Fixed body of a camera pan-tilt head, holding the pan shaft and its worm drive; 400 a year. Datum: pan axis at the base face; y up, z rearward, x toward the service side. Millimetres.

- Support: 1/4-20 bolt pairs, 19.05 apart, from below or in front.
- Bearings 12.7x4.76: plain, y 3.4–8.16, 0.5 shim above, the shaft's retaining ring, 0.64 thick, below; flanged (13.9x1.14), top y 45.7.
- O-ring 17x2, against a disc 0.3 above.
- Wheel 37.1 diameter, y 22.7–27.7, hub down to 14.7; worm along z at x −22.2.
- NEMA 17 motor, face z 22, sliding 1.2 from the wheel, 0.3 toward it; M3 through screws at x −37.7, y 40.7 and x −6.7, y 9.7, 5.7 into the block; leads with a 6x2.7 plug leave its face at x −11.7, y 35.6.
- Stop dowel 3x8 at z 17, 3 proud.
- Cover at x 23.4; gland nut behind y 15.3, z 9.
- Sensor carrier 22.8x5x4.2 from x 12, y 40.2, only 2 high outside its middle 10; M2 at y 42.3.
- Wire guard: M2 at x −30.5, y 28.5, z ±6.
- Socket standoffs: 4-40 at x 12.6, y 12.5/37.5; wires enter between.
- Loads: 100 N sideways at y 129.5; 3 N m.

Bearings, motor and gears must keep their places to each other, so one block of 6061-T6 holds them all. At 400 a year it is milled, without casting tools, and anodised with seats and threads masked.

The gear pocket opens to the service side, 38 x 26.6 mm and 53.9 mm deep. The wheel clears its side walls by about 0.46 mm. Corners of 10 mm radius let a stout cutter reach the floor. The block extends 43.3 mm to the closed side, so that the motor does not stand out at that side.

The motor's pilot runs in a slot 22.05 mm wide, which guides it into mesh. Below, the plain bearing slides into a 12.71 mm seat and stops through its shim on a shoulder with a 10 mm bore. Above, the flanged bearing is a light press in 12.69 mm.

The base is 13.6 mm thick: 9 mm of 1/4-20 thread, and about 1 mm left between the drill's point and the pocket. Two slots in the rear wall let the socket's wires in.

CAD program (build123d, mm):

```python
"""Pan housing. Origin: the pan axis in the base face."""

import math
from build123d import *

FRONT, REAR = 20.5, 22  # from the pan axis to the front and rear faces
DEPTH = FRONT + REAR
LEAD_IN = 0.3
DRILL_POINT = 118
PIN_PRESS, REAM_SPARE = 0.02, 0.7  # dowel holes: reamed under size, drilled past the pin
M2 = (2, 0.4, 1.6)
M2_5 = (2.5, 0.45, 2.05)
M3 = (3, 0.5, 2.5)
UNC_4_40, UNC_1_4 = (2.845, 0.635, 2.25), (6.35, 1.27, 5.1)
MODULE = 0.5
LEAD_ANGLE = 14
TEETH = 70
STARTS = 4
AXIAL_MODULE = MODULE / math.cos(math.radians(LEAD_ANGLE))
WHEEL_PITCH_D, WORM_PITCH_D = TEETH * AXIAL_MODULE, STARTS * MODULE / math.sin(math.radians(LEAD_ANGLE))
CENTRES = (WHEEL_PITCH_D + WORM_PITCH_D) / 2
POCKET_WIDE, POCKET_LONG, POCKET_R = 30, 38, 10  # twice the ceiling's height over the wheel's mid-plane, length along the worm, corners
POCKET_FLOOR = 30.5  # from the wheel's axis toward the closed side
BEARING_WIDE = 4.76
FLANGE_THICK = 1.14
SEAT_D = 12.69
FLANGE_SEAT_D = 14.2
SEAT_LEAD_IN = 0.3
RECESS_D, RECESS_DEEP = 14.3, 3.4
LOWER_SEAT_D, SHOULDER_D = 12.71, 10  # the lower pan bearing slides in, and its outer ring stops on a shim on this shoulder
SHIM_THICK = 0.5
SEAL_BORE, SEAL_CORD, SEAL_GROOVE_WIDE, SEAL_GROOVE_DEEP = 17, 2, 2.7, 1.4  # O-ring 17 x 2, 50 Shore A, closed by 22 N
SEAL_R = (SEAL_BORE + SEAL_CORD) / 2
MOTOR_HOLES = 31
LEADS_R = 14.75
LEADS_ANGLE = 45
LEADS_NOTCH_R, LEADS_NOTCH_WIDE, LEADS_NOTCH_DEEP = 15.5, 7, 9  # passes the motor's plug
PILOT_SEAT_D, PILOT_SEAT_DEEP, MOTOR_TAP = 22.05, 6, 6.5  # a slot that guides the pilot
MESH_SLIDE, MESH_TAKE_UP = 1.2, 0.3  # the motor's travel in it, away from the wheel and toward it
CLOSED, OPEN, PAN_HIGH, PAN_WORM_Y = 43.3, 23.4, 45.7, 25.2
BASE_WALL = 13.6
PAN_CEILING = PAN_WORM_Y + POCKET_WIDE / 2
COVER_INSET = 2.7
COVER_TAP = 5.5
MOUNT_X, MOUNT_PITCH = -12.5, 19.05  # 1/4-20 UNC tripod threads in the base
FRONT_MOUNT_Y, MOUNT_TAP = 8, 9  # the same pair in the front; all four are blind
STOP_R = 17
STOP_D = 3
STOP_LONG = 8
STOP_OUT = 3
PAN_GLAND = (15.3, 9)  # y, z
NUT_ROOM_D, NUT_ROOM_DEEP = 20, 8.5
BOX_AT = (12.6, 25)
WIRE_SLOT, WIRE_SLOT_PITCH, WIRE_SLOT_DEEP = (11, 6.2, 3), 13.2, 8  # one on each side of the wheel
POST_PITCH = 25
POST_TAP = 8
CARRIER_FROM = 12
CARRIER_LONG = 22.8
CARRIER_HIGH = 4.2
CARRIER_PLAY = 0.1
CARRIER_TAP = 3.6
CARRIER_ROOM_WIDE, CARRIER_ROOM_R = 8, 2.5
CARRIER_SCREW_Z = (POCKET_WIDE + CARRIER_HIGH) / 2
GUARD_SCREW_Z, GUARD_SCREW_PITCH, GUARD_TAP = 3.3, 12, 4  # near the middle of the floor, where a slim chuck clears the walls
TIE_SCREWS, MOUNT_SCREWS = [[(i * MOTOR_HOLES / 2, i * j * MOTOR_HOLES / 2) for i in (-1, 1)] for j in (1, -1)]  # one diagonal each
LEADS_AT = Vector(LEADS_R, 0, 0).rotate(Axis.Z, LEADS_ANGLE)
WIRE_SLOTS = [(BOX_AT[0], BOX_AT[1] + i * WIRE_SLOT_PITCH / 2) for i in (-1, 1)]
GUARD_SCREWS = [(-POCKET_FLOOR, i * GUARD_SCREW_PITCH / 2, GUARD_SCREW_Z) for i in (-1, 1)]
COVER_SCREWS = [(y, z) for y in (COVER_INSET, PAN_HIGH - COVER_INSET) for z in (COVER_INSET - FRONT, REAR - COVER_INSET)]
BASE_MOUNTS = [(MOUNT_X, 0, i * MOUNT_PITCH / 2) for i in (-1, 1)]
FRONT_MOUNTS = [(MOUNT_X + i * MOUNT_PITCH / 2, FRONT_MOUNT_Y, -FRONT) for i in (-1, 1)]
POSTS = [(0, i * POST_PITCH / 2) for i in (-1, 1)]
X, Y, Z = Vector(1, 0, 0), Vector(0, 1, 0), Vector(0, 0, 1)
PAN_STAGE = Plane(origin=Y * PAN_WORM_Y, x_dir=X, z_dir=Y)


def profile(*points):
    """Half a section, as (radius, z), to revolve about z."""
    with BuildSketch(Plane.XZ) as half:
        with BuildLine():
            Polyline(*points, close=True)
        make_face()
    return half.sketch


def holes(mouths, outward, d, depth, lead=0, point=False):
    """Holes into a face that looks outward, with a lead-in chamfer and a drill's point if asked."""
    tip = d / 2 / math.tan(math.radians(DRILL_POINT / 2)) if point else 0
    mouth = [(d / 2 + lead + LEAD_IN, LEAD_IN), (d / 2, -lead)] if lead else [(d / 2, LEAD_IN)]
    with BuildPart() as tool:
        revolve(profile((0, LEAD_IN), *mouth, (d / 2, -depth), (0, -depth - tip)), Axis.Z)
    with Locations(*[Plane(origin=at, z_dir=outward) for at in mouths]):
        add(tool.part, mode=Mode.SUBTRACT)


def tap_drill_depth(thread, depth):
    return depth + 1.6 * thread[1]


def tapped(mouths, outward, thread, depth):
    """Blind tapped holes."""
    holes(mouths, outward, thread[2], tap_drill_depth(thread, depth), point=True)
    holes(mouths, outward, thread[0], depth)


def flanged_seat(at, outward, wall):
    """Seat of a flanged FR188 bearing, with the O-ring's groove round it."""
    holes([at], outward, FLANGE_SEAT_D, FLANGE_THICK)
    holes([Vector(at) - outward * FLANGE_THICK], outward, SEAT_D, wall, lead=SEAT_LEAD_IN)
    with BuildSketch(Plane(origin=at, z_dir=outward)) as groove:
        Circle(SEAL_R + SEAL_GROOVE_WIDE / 2)
        Circle(SEAL_R - SEAL_GROOVE_WIDE / 2, mode=Mode.SUBTRACT)
    extrude(groove.sketch, -SEAL_GROOVE_DEEP, mode=Mode.SUBTRACT)


def pilot_slot(at, away):
    """Keeps the worm on the wheel's mid-plane, while the motor slides to pass the teeth and to set the mesh."""
    with BuildSketch(Plane(origin=at + away * (MESH_SLIDE - MESH_TAKE_UP) / 2, x_dir=away, z_dir=Z)) as slot:
        SlotCenterToCenter(MESH_SLIDE + MESH_TAKE_UP, PILOT_SEAT_D)
    return slot.sketch


def leads_notch(at):
    with BuildSketch(Plane(origin=at, x_dir=LEADS_AT, z_dir=Z)) as notch:
        with Locations((LEADS_NOTCH_R / 2, 0)):
            SlotCenterToCenter(LEADS_NOTCH_R, LEADS_NOTCH_WIDE)
    return notch.sketch


def motor_seat(at, away):
    """NEMA 17 face."""
    extrude(pilot_slot(at, away), -PILOT_SEAT_DEEP, mode=Mode.SUBTRACT)
    extrude(leads_notch(at), -LEADS_NOTCH_DEEP, mode=Mode.SUBTRACT)
    tapped([at + Vector(x, y, 0) for x, y in MOUNT_SCREWS], Z, M3, MOTOR_TAP)


def guard_threads(stage):
    tapped([stage.from_local_coords(at) for at in GUARD_SCREWS], stage.x_dir, M2, GUARD_TAP)


def carrier_room(stage):
    """Outline of the board carrier's recess, on the ledge that it is screwed to."""
    with BuildSketch(Plane.YZ.offset(CARRIER_FROM)) as room:
        with Locations((0, POCKET_WIDE / 2 + CARRIER_HIGH + CARRIER_PLAY)):
            RectangleRounded(CARRIER_LONG + 2 * CARRIER_PLAY, CARRIER_ROOM_WIDE, CARRIER_ROOM_R, align=(Align.CENTER, Align.MAX))
    return stage * room.sketch


def carrier_seat(stage):
    extrude(carrier_room(stage), OPEN, dir=stage.x_dir, mode=Mode.SUBTRACT)
    tapped([stage.from_local_coords((CARRIER_FROM, 0, CARRIER_SCREW_Z))], stage.x_dir, M2, CARRIER_TAP)


def pan_pocket():
    """Mouth of the pan housing's gear pocket."""
    with BuildSketch(Plane.YZ.offset(OPEN)) as mouth:
        with Locations(((BASE_WALL + PAN_CEILING) / 2, 0)):
            RectangleRounded(PAN_CEILING - BASE_WALL, POCKET_LONG, POCKET_R)
    return mouth.sketch


with BuildPart() as housing:
    with Locations((-CLOSED, 0, -FRONT)):
        Box(CLOSED + OPEN, PAN_HIGH, DEPTH, align=Align.MIN)
    # gear pocket, seat of the board carrier and room for the gland's nut
    extrude(pan_pocket(), -(OPEN + POCKET_FLOOR), mode=Mode.SUBTRACT)
    guard_threads(PAN_STAGE)
    carrier_seat(PAN_STAGE)
    holes([(OPEN, *PAN_GLAND)], X, NUT_ROOM_D, NUT_ROOM_DEEP)
    tapped([(OPEN, y, z) for y, z in COVER_SCREWS], X, M2_5, COVER_TAP)
    # base: recess, seat of the R188 bearing and its shim, 1/4-20 UNC mounting threads
    holes([(0, 0, 0)], -Y, SHOULDER_D, PAN_WORM_Y)
    holes([(0, 0, 0)], -Y, RECESS_D, RECESS_DEEP, lead=LEAD_IN)
    holes([(0, RECESS_DEEP, 0)], -Y, LOWER_SEAT_D, BEARING_WIDE + SHIM_THICK, lead=SEAT_LEAD_IN)
    tapped(BASE_MOUNTS, -Y, UNC_1_4, MOUNT_TAP)
    tapped(FRONT_MOUNTS, -Z, UNC_1_4, MOUNT_TAP)
    # top: bearing, seal and stop dowel
    flanged_seat((0, PAN_HIGH, 0), Y, PAN_HIGH - PAN_CEILING)
    holes([(0, PAN_HIGH, STOP_R)], Y, STOP_D - PIN_PRESS, STOP_LONG - STOP_OUT + REAM_SPARE, lead=LEAD_IN, point=True)
    # rear: motor, wire slots and the connector's standoffs
    motor_seat(Vector(-CENTRES, PAN_WORM_Y, REAR), -X)
    with BuildSketch(Plane.XY.offset(REAR)):
        with Locations(*WIRE_SLOTS):
            RectangleRounded(*WIRE_SLOT)
    extrude(amount=-WIRE_SLOT_DEEP, mode=Mode.SUBTRACT)
    holes([(BOX_AT[0], BOX_AT[1] + y, REAR) for _, y in POSTS], Z, UNC_4_40[0], POST_TAP)

result = housing.part
```
